- Carries the turning spindle of a rover's camera head, inside the top of a square post.
- Post: aluminium, 36 mm square inside, wall 2. It has 4.5 mm holes in the left, right and front faces, 14.5 mm above the block's underside, and is open at the back at that height for a switch.
- Datum: the underside is z = 0; the post ends at z = 28.
- Bearings 12 × 28 × 8 at z = 3 to 11 and 18 to 26. A 17 mm collar on the spindle turns between them.
- From below, a motor plate with a 3 mm spigot holds the lower bearing. Its M3 clearance holes lie at (±13.5, ±13.5).
- Home switch: 4 × 12, from the back, at z = 14.5.
- Head: 1.2 kg, so 105 N downward in a 9 g jolt.
- One a year.

The post's inside gives the shape: a 35.8 mm square block, 28 high, that slides in with 0.2 mm to spare. Milled from 6061-T6, it gets both bearing seats as one bore of 27.99, 26 deep, so they are in line. A 2 mm lip at the top holds the upper bearing by its outer ring.

The bore leaves only 3.9 mm of wall at the middle of each side, but the corners are solid. That is where the four M3 threads for the motor plate go, 3.6 mm from the bore. In a jolt they carry about 26 N each.

Three M4 threads fix the block through the post. They lie at z = 14.5, between the bearings, so a screw can't press on an outer ring. An M4 × 6 screw ends flush with the bore. The fourth side has a 4.1 mm hole at the same height for the switch.

The part in CadQuery (millimetres):

```python
"""Pan block."""

import cadquery as cq

PITCH = {2: 0.4, 2.5: 0.45, 3: 0.5, 4: 0.7, 5: 0.8, 6: 1, 6.35: 1.27, 22: 1, 25: 1.5, 25.4: 0.794}
PRESS = 0.01  # a seat that a bearing is pressed into is so much smaller (N7)
LEAD = 0.4  # lead-in chamfer
BEARINGS = {"626": (6, 19, 6), "688": (8, 16, 5), "696": (6, 15, 5), "6001": (12, 28, 8), "6002": (15, 32, 9), "6004": (20, 42, 12), "6201": (12, 32, 10), "6801": (12, 21, 5),
            "6901": (12, 24, 6), "708": (8, 22, 7), "7001": (12, 28, 8), "7004": (20, 42, 12)}
SPIGOT = 3
HOME_SWITCH = (4, 12)
GLUE_PLAY = 0.1
LIP = 2
BARREL_L = 28
POST = 40
POST_WALL = 2
PAN_BOLTS = 13.5


def tap(m, depth):
    """A blind tapped hole, as a tool that goes up from the origin."""
    core = round(m - PITCH[m], 2) / 2
    floor = depth + 2 * PITCH[m]
    return (
        cq.Workplane("XZ")
        .polyline([(0, 0), (m / 2, 0), (m / 2, depth), (core, depth), (core, floor), (0, floor + 0.6 * core)])
        .close()
        .revolve(360, (0, 0), (0, 1))
    )


def lip_d(size):
    """A shoulder that touches only a bearing's outer ring."""
    return BEARINGS[size][1] - (6 if BEARINGS[size][1] > 30 else 4)


SPINDLE_COLLAR = SPIGOT + BEARINGS["6001"][2], BARREL_L - LIP - BEARINGS["6001"][2]
SPINDLE_SET = sum(SPINDLE_COLLAR) / 2
POST_BORE = POST - 2 * POST_WALL

side = POST_BORE - 0.2
bearing_block = (
    cq.Workplane("XY")
    .box(side, side, BARREL_L, centered=(True, True, False))
    .edges("|Z")
    .fillet(2)
)

# spindle bore
seat = cq.Workplane("XY").circle((BEARINGS["6001"][1] - PRESS) / 2).extrude(BARREL_L - LIP)
bearing_block = (
    bearing_block.cut(seat)
    .faces("<Z")
    .edges("%CIRCLE")
    .edges(cq.selectors.RadiusNthSelector(-1))
    .chamfer(LEAD)
)
bearing_block = bearing_block.cut(cq.Workplane("XY").circle(lip_d("6001") / 2).extrude(BARREL_L))

# pan bolts
pan_bolt = tap(3, 7)
for x in (-PAN_BOLTS, PAN_BOLTS):
    for y in (-PAN_BOLTS, PAN_BOLTS):
        bearing_block = bearing_block.cut(pan_bolt.translate((x, y, 0)))

# set screws from three sides, home switch from the fourth
across = cq.Workplane("YZ", origin=(0, 0, SPINDLE_SET))
along = cq.Workplane("XZ", origin=(0, 0, SPINDLE_SET))
bearing_block = (
    bearing_block.cut(across.circle(4 / 2).extrude(side / 2, both=True))
    .cut(along.circle(4 / 2).extrude(side / 2))
    .cut(along.circle((HOME_SWITCH[0] + GLUE_PLAY) / 2).extrude(-side / 2))
)

result = bearing_block
```
